Behind the rear bearing of a servo motor, a glass code disc (12 mm bore, 34 mm outside, 0.8 mm thick) has to turn with the shaft, its near face 5.5 mm behind the bearing. The shaft ends in a 5.98 mm stub, 4.7 mm long, with an M3 thread; the hub must also clamp the bearing's inner ring, 11.5 mm across its shoulder, through a shim of nominally 0.3 mm, and hold it against a pull of 59 N. The disc is centred to 0.005 mm on the turning shaft before its glue cures, the motor warms by up to 80 °C, and a circuit board lies 7.9 mm behind the bearing, with a 7 mm hole for a screw head; 30,000 are needed a year.

Glass and metal grow differently, and the disc's centring must not depend on the hub's fit. So the 12 mm disc goes over an 11.6 mm spigot and is glued only on its face, to an 18 mm flange. Over 80 °C aluminium outgrows glass by 14e-6 × 12 × 80 = 0.013 mm, far inside the 0.4 mm of play. At the flange's rim the two faces shift by 14e-6 × 9 × 80 = 0.010 mm, so the glue must be elastic; a rigid one could crack the glass or let go.

All surfaces are round, so the hub is turned from 6061-T6 bar, which is light and cuts fast.

A 10.6 mm nose reaches forward and presses on the inner ring alone, inside its 11.5 mm shoulder. The 6 mm bore ends at a 1.6 mm web with a 3.4 mm hole for the screw. The stub stops 0.6 mm short of that web, so all the clamping force goes into the ring.

From nose to disc seat is 5.2 mm; the shim makes up 5.5 mm, and another shim corrects the optical gap. The hub ends 1 mm short of the board.

The model, in CadQuery:

```python
"""Encoder hub. z = 0 is its end at the circuit board; the nose points along +z, toward the bearing."""

import cadquery as cq

CAP_H = 16.5  # back of the motor to the bearing
BREAK = 0.2  # broken edges
LEAD_IN = 0.3  # chamfer where a piece is pushed in
CLEAR = {2: 2.4, 2.5: 2.9, 3: 3.4}  # clearance holes, ISO 273 medium
ENCODER_SEAT = (6, 4.7)  # diameter, and length behind the bearing
CODE_DISC = (12, 34, 0.8)  # bore, outside, thickness
DISC_PLAY = 0.4  # on the spigot: the tracks are centred on the turning shaft before the glue is cured
DISC_DEEP = 5.5  # bearing to disc
SHIM = (6, 12, 0.3)  # DIN 988, picked from 0.1 to 0.5 to set the optical gap
DISC_FLANGE = (18, 1.2)
DISC_SPIGOT_L = 1.4
DISC_NOSE_D = 10.6  # clamps the rear bearing's inner ring
DISC_WEB = 1.6
BRACKET_Z = CAP_H
DISC_TOP = BRACKET_Z - DISC_DEEP
DISC_HUB_Z = DISC_TOP - DISC_SPIGOT_L


DISC_HUB_L = BRACKET_Z - SHIM[2] - DISC_HUB_Z
DISC_HUB_NOSE = [
    (DISC_NOSE_D / 2 - BREAK, DISC_HUB_L),
    (DISC_NOSE_D / 2, DISC_HUB_L - BREAK),
    (DISC_NOSE_D / 2, DISC_SPIGOT_L + DISC_FLANGE[1]),
    (DISC_FLANGE[0] / 2, DISC_SPIGOT_L + DISC_FLANGE[1]),
]
DISC_SPIGOT_R = (CODE_DISC[0] - DISC_PLAY) / 2
DISC_HUB_SEAT = [
    (DISC_SPIGOT_R - LEAD_IN, 0),
    (DISC_SPIGOT_R, LEAD_IN),
    (DISC_SPIGOT_R, DISC_SPIGOT_L),
    (DISC_FLANGE[0] / 2, DISC_SPIGOT_L),
]
DISC_HUB_BORE = [
    (ENCODER_SEAT[0] / 2 + LEAD_IN, DISC_HUB_L),
    (ENCODER_SEAT[0] / 2, DISC_HUB_L - LEAD_IN),
    (ENCODER_SEAT[0] / 2, DISC_WEB),
    (CLEAR[3] / 2, DISC_WEB),
]

hub = (
    cq.Workplane("XZ")
    .polyline([(CLEAR[3] / 2, 0), *DISC_HUB_SEAT, *DISC_HUB_NOSE[::-1], *DISC_HUB_BORE])
    .close()
    .revolve(360, (0, 0, 0), (0, 1, 0))
)

result = hub
```
